We need the endless track that carries one side of a 210 g toy crawler over floors, carpet and step edges. It runs round a 16-tooth sprocket and a plain wheel, 78 mm apart; both rims are 31.6 mm across and 8 mm wide, and the teeth are set for links of 6.5 mm on a pitch circle of 33.1 mm. Each tooth is 3.1 mm long and 2.7 mm wide at the rim and stands 3.5 mm above it. There is no tensioner, so the track must keep itself tight, and a child stretches it on from the side. At stall the sprocket pulls with 16 N. The tread may stand at most 4 mm outside the pitch circle, and the width may not pass 18 mm. The yearly number is 60,000.

The path takes 2 x 78 + 16 x 6.5 = 260 mm, or 40 links. One closed loop of TPE has no joint to pull apart and stretches over the rims by hand. The band is moulded 0.5 mm inside the rims, so it is 3.1 mm short and holds itself tight.

Each link has a window of 3.6 x 3.4 mm for a tooth. Beside it the 2.5 mm thick band leaves 18.5 mm², and the scallops in its outer face take 3.2 mm² of that, so 16 N on 15.3 mm² makes 1.05 MPa. Two rows of lugs, 1 mm high, run 0.2 mm clear of the rims and keep the track on. Towards its edges the 17 mm wide track thins to 1.6 mm. Cleats 12.5 mm long stand 2.2 mm above the band, to catch a step's edge. They are moulded 3.45 mm outside the pitch line; on the rims the band lies 0.5 mm further out, so they stand 3.95 mm outside the pitch circle, only just within the 4 mm allowed. Small clasp-shaped blocks stand at two places.

A toothed mandrel forms the inside and four slides the tread. With the slides out, the soft loop is stretched off.

CAD program (build123d, mm):

```python
"""Main track."""

from math import asin, cos, degrees, pi, sin
from build123d import *

CUT = Mode.SUBTRACT
SIDES = (-1, 1)  # the track's two edges, along z
PLAY = 0.2
PITCH, MAIN_LINKS, LARGE_TEETH, SMALL_TEETH = 6.5, 40, 16, 10
LARGE_R, SMALL_R = (PITCH * teeth / (2 * pi) for teeth in (LARGE_TEETH, SMALL_TEETH))  # pitch radii
WHEELBASE = PITCH * (MAIN_LINKS - LARGE_TEETH) / 2
TRACK_WIDTH, RIM_IN, EDGE_IN, BAND_OUT, CLEAT_OUT = 17, 0.75, 0.35, 1.25, 3.45  # from the pitch line
STRETCH = 0.5  # the band is moulded this far inside the rims: 3.1 mm short, of which the bearings' play takes up 0.9
BAND_IN = RIM_IN + STRETCH
CLEAT, WINDOW, GUIDE = (2.6, 12.5), (3.6, 3.4), (2.6, 1.2, 1.0)
MAIN_CLASPS = (3, -7)
RIM_HALF = 4
BAND_HALF = RIM_HALF + PLAY + GUIDE[1]


def polar(r, angle):
    return r * cos(angle), r * sin(angle)


def loop_outline(r0, r1, span):
    """Two circles, at the origin and span toward -x, with their tangents."""
    lean = pi / 2 - asin((r1 - r0) / span)
    a, b = Vector(polar(r0, lean)), Vector(polar(r1, lean)) - Vector(span, 0)
    with BuildSketch() as outline:
        with BuildLine():
            Line(a, b)
            ThreePointArc(b, (-span - r1, 0), (b.X, -b.Y))
            Line((b.X, -b.Y), (a.X, -a.Y))
            ThreePointArc((a.X, -a.Y), (r0, 0), a)
        make_face()
    return outline.sketch


def link_place(r0, span, links, k):
    """The place on the pitch line that lies k links from the loop's -x end: x along the track, y outward."""
    lean = pi / 2 - asin((LARGE_R - r0) / span)
    large, straight, small = LARGE_R * (pi - lean), span * sin(lean), r0 * lean
    way, s = (1 if k >= 0 else -1), abs(k) * 2 * (large + straight + small) / links
    slid = min(max(s - large, 0), straight) / straight
    normal = pi - min(s, large) / LARGE_R - max(s - large - straight, 0) / r0
    x, y = polar(LARGE_R + (r0 - LARGE_R) * slid, normal)
    return Location((x + span * (slid - 1), way * y), way * degrees(normal) - 90)


def track_inside(r0, span):
    """The room within a track: the band that runs on the rims is thicker than the pads' edges."""
    with BuildPart() as room:
        extrude(loop_outline(r0 - BAND_IN, LARGE_R - BAND_IN, span), BAND_HALF, both=True)
        for way in SIDES:
            extrude(Plane.XY.offset(way * BAND_HALF) * loop_outline(r0 - EDGE_IN, LARGE_R - EDGE_IN, span), TRACK_WIDTH / 2 - BAND_HALF, dir=(0, 0, way))
    return room.part


def both_sides(half):
    return half + [(-x, z) for x, z in half[::-1]]


r0 = LARGE_R
span = WHEELBASE
links = MAIN_LINKS
clasps = MAIN_CLASPS

edge, steps = TRACK_WIDTH / 2, range(-links // 2, links // 2)
with BuildPart() as lugs:
    with BuildSketch():
        Polygon(*both_sides([(CLEAT[0] / 2, 0), (CLEAT[0] / 2 - 0.1, CLEAT_OUT - 0.3), (CLEAT[0] / 2 - 0.4, CLEAT_OUT)]), align=None)
    extrude(amount=CLEAT[1] / 2, both=True)
    with Locations(*[(0, -BAND_IN - GUIDE[2] / 2 + 0.25, way * (RIM_HALF + PLAY + GUIDE[1] / 2)) for way in SIDES]):
        Box(GUIDE[0], GUIDE[2] + 0.5, GUIDE[1])
with BuildPart() as hollows:
    Box(WINDOW[0], 5, WINDOW[1])
    for way in SIDES:
        with BuildSketch(Plane((-0.35, BAND_OUT - 0.6, way * (edge - 1)), (1, 0, 0), (0, 1, 0))):  # the pads' scallops
            Ellipse(1.1, 4.8)
            split(bisect_by=Plane.XZ, keep=Keep.TOP if way < 0 else Keep.BOTTOM)
        extrude(amount=1.5)
        with BuildSketch(Plane((1.75, -2, way * edge), (1, 0, 0), (0, 1, 0))):  # the notch between two links
            Polygon(*both_sides([(0.45, -way * 0.2), (0.15, way * 1.8)]), align=None)
        extrude(amount=4)
with BuildPart() as hooks:
    for way in SIDES:
        with BuildSketch(Plane.XY.offset(way * 3.4)):
            Polygon((-2.75, 0.3), (2.75, 0.3), (2.75, 2.2), (0.9, 2.2), (0.6, 3), (-2.75, 3), align=None)
        extrude(amount=1.1, both=True)
with BuildPart() as belt:
    extrude(loop_outline(r0 + BAND_OUT, LARGE_R + BAND_OUT, span), edge, both=True)
    add(track_inside(r0, span), mode=CUT)
    with Locations(*[link_place(r0, span, links, k) for k in steps]):
        add(hollows.part, mode=CUT)
    with Locations(*[link_place(r0, span, links, k + 0.5) for k in steps]):
        add(lugs.part)
        with Locations(*[(0.2, BAND_OUT, way * (edge - 1.15)) for way in SIDES]):
            Box(1.4, 1.6, 1, mode=CUT)
    with Locations(*[link_place(r0, span, links, k) for k in clasps]):
        add(hooks.part)
        with Locations(*[(1.5, 0, way * (edge - 1.3)) for way in SIDES]):
            Box(1.6, 4, 3, mode=CUT)

result = belt.part
```
